This part carries a whole hand wafer prober and stands on four 10 mm rubber feet. Measure from its underside and from the vertical axis through the probes, with y to the rear.

- **Slide rail:** along y, centred, 97 mm long, seat 33 mm up, four M3 screws 25 mm apart. Two 5 mm stop pins at y = ±51.5. The rail's right side bears on two 3 mm dowels at (7.5, ±37.5).
- **Screw bracket:** M4 at (14, −81) and (36, −81), same height.
- **Its knob:** 26 mm across from y = −95 to −105, on a 16 mm hub that starts at y = −87, axis at x = 25 and 47 mm up. Fingers must get round it.
- **Probe ring:** M6 posts at (±84, −78), seat 33 mm up; M5 at (0, 118), seat 105 mm up.
- **Microscope column:** 25 mm across at (0, 160), seat 105 mm up, M8 from below, two 4 mm dowels at x = ±8.3.
- **Vacuum valve:** 28 x 34 x 13 mm, centred at (−84, −14), hung from a seat 18 mm up by M3 screws at (−75, −26) and (−75, −2), with its toggle and supply hose out at the left.
- **Small parts:** on the deck, an M8 gland for the chuck's hose at (−62, 84) and an M4 cable clip at (−50, −115). On the hump, an M4 earth screw at (9, 136), on bare metal, and the probes' setting lever, a hand tool with a 6 mm ball, kept upright in a hole at (60, 160) or (−60, 160).

The column brings 11 N·m. Footprint at most 250 x 400 mm; 40 a year.

Two seat heights 72 mm apart, with room for a valve beneath, suggest a hollow shape. Milled from solid it would start as a 22 kg billet, and a die would not pay at 40 a year. So I sand-cast it in A356, which also keeps it light.

It is a deck of 216 x 358 mm, 30 mm high, with a hump of 160 x 82 mm rising to 102 mm at the rear. Walls are 10 mm thick, and the sides have 2° of draft so the pattern draws. The underside is open, which gives access to the valve and the column's screw.

Pads stand 3 mm above the cast skin, so most of that skin needs no milling. The casting is stress-relieved first, to keep the rail seat true. Rail, bracket and posts share one level.

The knob's underside is only 4 mm above the deck, so a well of 44 x 30 mm is cut through there for the fingers. A window in the left side lets the valve's toggle out. Paint covers all but the seats.

The model, in build123d:

```python
"""Base."""

from build123d import *

PRESS = 0.02  # a dowel's hole is reamed so much under size
BASE_WALL = 10
DRAFT = 2
DECK_H = 30
HUMP_H = 102
PAD = 3
DECK, HUMP = ((0, 14), (216, 358), 40), ((0, 144), (160, 82), 22)  # middle, size, corner radius
POSTS = [(-84, -78), (84, -78)]
REAR_POST = (0, 118)
PADS = [(DECK_H, (14, -16), (60, 148)), *[(DECK_H, post, (18, 18)) for post in POSTS], (HUMP_H, (0, 143), (34, 64))]
VALVE_AT = (-83, -14, 18)
VALVE_SCREWS = [(-75, -26), (-75, -2)]
HOSE_HOLE = (-62, 84)
VALVE_ROOM, CLIP_AT, EARTH_AT, COLUMN_SEAT = ((-93, -14), (64, 40)), (-50, -115), (9, 136), HUMP_H - BASE_WALL + 2
FINGER_WELL, LEVER_HOLES = ((25, -109), (44, 30)), [(60, 160), (-60, 160)]
RAIL_HOLES = (-37.5, -12.5, 12.5, 37.5)
CAR_L = 45.4
END_PIN, TRAVEL, DATUM_PINS = 5, 26.3, [(x, 7.5) for x in RAIL_HOLES[::3]]
END_PINS = [side * (TRAVEL + (CAR_L + END_PIN) / 2) for side in (-1, 1)]
LEAD_Y = 25
BRACKET_X = 75
BRACKET_T = 12
BRACKET_HOLES = [(BRACKET_X + BRACKET_T / 2, LEAD_Y + s) for s in (-11, 11)]
COLUMN_Y = 160
COLUMN_PINS = (-8.3, 8.3)
UP = (Align.CENTER, Align.CENTER, Align.MIN)
CUT = Mode.SUBTRACT


def holes(d, z0, z1, *places):
    """Holes from z0 to z1 in the piece being built."""
    with Locations(*(places or [(0, 0)])), Locations((0, 0, z0)):
        Cylinder(d / 2, z1 - z0, align=UP, mode=CUT)


def mound(middle, size, corner, low, high, inset=0, edge=5):
    """A drafted, round-topped block of the base casting."""
    with BuildPart() as piece:
        with BuildSketch(Plane((*middle, low))):
            RectangleRounded(size[0] - 2 * inset, size[1] - 2 * inset, corner - inset)
        extrude(amount=high - inset - low)
        draft(piece.faces().sort_by(Axis.Z)[1:-1], Plane.XY.offset(max(low, 0)), DRAFT)
        if edge:
            fillet(piece.edges().group_by(Axis.Z)[-1], edge)
    return piece.part


def base_outside(stock=0):
    """stock: what the casting has to spare on the rim and the pads."""
    with BuildPart() as base:
        add(mound(*DECK, -stock, DECK_H))
        add(mound(*HUMP, 0, HUMP_H))
        for level, middle, size in PADS:
            add(mound(middle, size, 6, level - 1, level + PAD + stock, edge=0))
        deck = base.faces().filter_by(Axis.Z).filter_by_position(Axis.Z, DECK_H - 1, DECK_H + 1)[0]
        fillet(deck.inner_wires().edges(), 2)
    return base.part


def base_hollow(stock=0):
    with BuildPart() as hollow:
        add(mound(*DECK, -stock, DECK_H, BASE_WALL))
        add(mound(*HUMP, 0, HUMP_H, BASE_WALL))
        with Locations(Vector(VALVE_AT) - (0, 0, stock)):
            Cone(17 - stock, 20, 3 + stock, align=UP, mode=CUT)
    return hollow.part


with BuildPart() as base:
    add(base_outside())
    add(base_hollow(), mode=CUT)
    top = DECK_H + PAD
    holes(3, 0, top, *[(0, y) for y in RAIL_HOLES])
    holes(END_PIN - PRESS, 0, top, *[(0, y) for y in END_PINS])
    holes(4, 0, top, *[(y, -x) for x, y in BRACKET_HOLES])
    holes(6, 0, top, *POSTS)
    holes(4, 0, HUMP_H + PAD, CLIP_AT, EARTH_AT)
    holes(3 - PRESS, top - 8, top, *[(y, -x) for x, y in DATUM_PINS])
    holes(8, 0, top, HOSE_HOLE)
    holes(6.2, 0, HUMP_H, *LEVER_HOLES)  # the setting lever is kept in either
    holes(4 - PRESS, HUMP_H + PAD - 6.5, HUMP_H + PAD, *[(x, COLUMN_Y) for x in COLUMN_PINS])
    with BuildSketch(), Locations(FINGER_WELL[0]):  # lets the fingers round the Y knob
        RectangleRounded(*FINGER_WELL[1], 8)
    extrude(amount=top, mode=CUT)
    holes(5, 0, HUMP_H + PAD, REAR_POST)
    holes(9, 0, HUMP_H + PAD, (0, COLUMN_Y))
    holes(17, 0, COLUMN_SEAT, (0, COLUMN_Y))
    with BuildSketch(), Locations(VALVE_ROOM[0]):  # the valve's seat and its window
        RectangleRounded(*VALVE_ROOM[1], 6)
    extrude(amount=VALVE_AT[2], mode=CUT)
    holes(3, 0, VALVE_AT[2] + 9.5, *VALVE_SCREWS)

result = base.part
```
